The free end of a roller brush turns in a ball bearing, which this part holds on a sheet-metal arm. To change a brush, arm, bearing and housing come off together.

- Arm: 3 mm plate with a 22 mm hole on the brush axis and four 5.5 mm holes on a 43 mm circle. Its inner face is the datum.
- Screws: M5, from outside, reaching 8 mm past the datum.
- Bearing: sealed 6002, 15 x 32 x 9 mm, inner ring 20.4 mm outside. It must not move endways.
- Brush journal: behind the bearing it has a 20 mm neck, then a 38 mm collar 32.5 mm from the datum.
- Load: up to 86 N radial when a removed module is laid on its brush, and 30 N endways when it is stood on end; less in work, at 300 rpm.
- Constant spray, frequent removal.
- Yearly need: 600.

The arm itself can be one wall of the bearing's seat. Its 22 mm hole clears the inner ring but covers the outer one, so the housing only needs a shoulder on the brush side. The bearing is then shut in without a circlip.

I turn the housing from 6061 bar, 56 mm across and 12 mm thick, and anodise it. The seat is 9 mm deep, like the bearing, and 0.02 mm under its size for a light press. It is cut in the same set-up as the face that meets the arm, so the bearing sits square. Beyond it a 3 mm lip with a 28 mm bore holds the outer ring and leaves 4 mm all round the neck.

Four M5 threads go right through. On the 43 mm circle they keep 3 mm of metal toward the seat and 4 mm toward the rim.

CAD program (FreeCAD, mm):

```python
"""Bearing housing."""

import math
import FreeCAD as App
import Part
from FreeCAD import Vector

Z = Vector(0, 0, 1)
WHEEL_BEARING = (15, 32, 9, 20.4)
SEAT_FIT = 0.02
HOUSING_D, HOUSING_T, HOUSING_PCD = 56, 12, 43


def along(point, length, degrees):
    return point[0] + length * math.cos(math.radians(degrees)), point[1] + length * math.sin(math.radians(degrees))


def circle_of(diameter, count, start=0):
    return [along((0, 0), diameter / 2, start + k * 360 / count) for k in range(count)]


def holes(diameter, *centres, length=16):
    return [Part.makeCylinder(diameter / 2, length, Vector(x, y, z - length / 2)) for x, y, z in centres]


def turned(*corners):
    """Revolves a half section of corners (diameter, z) or (diameter, z, chamfer) about z."""
    points, section = [Vector(c[0] / 2, 0, c[1]) for c in corners], []
    for k, (corner, point) in enumerate(zip(corners, points)):
        neighbours = (points[k - 1], points[(k + 1) % len(points)])
        section += [point + (n - point).normalize() * corner[2] for n in neighbours] if len(corner) == 3 else [point]
    face = Part.Face(Part.makePolygon(section + section[:1]))
    return face.revolve(Vector(0, 0, 0), Z, 360)


HOUSING_SCREWS = circle_of(HOUSING_PCD, 4, 45)

seat, width = WHEEL_BEARING[1] - SEAT_FIT, WHEEL_BEARING[2]
housing = turned((seat, 0, 0.5), (HOUSING_D, 0, 0.5), (HOUSING_D, HOUSING_T, 1), (28, HOUSING_T, 0.5), (28, width), (seat, width))
housing = housing.cut(holes(5, *[(x, y, HOUSING_T / 2) for x, y in HOUSING_SCREWS]))

result = housing
Part.show(result)
```
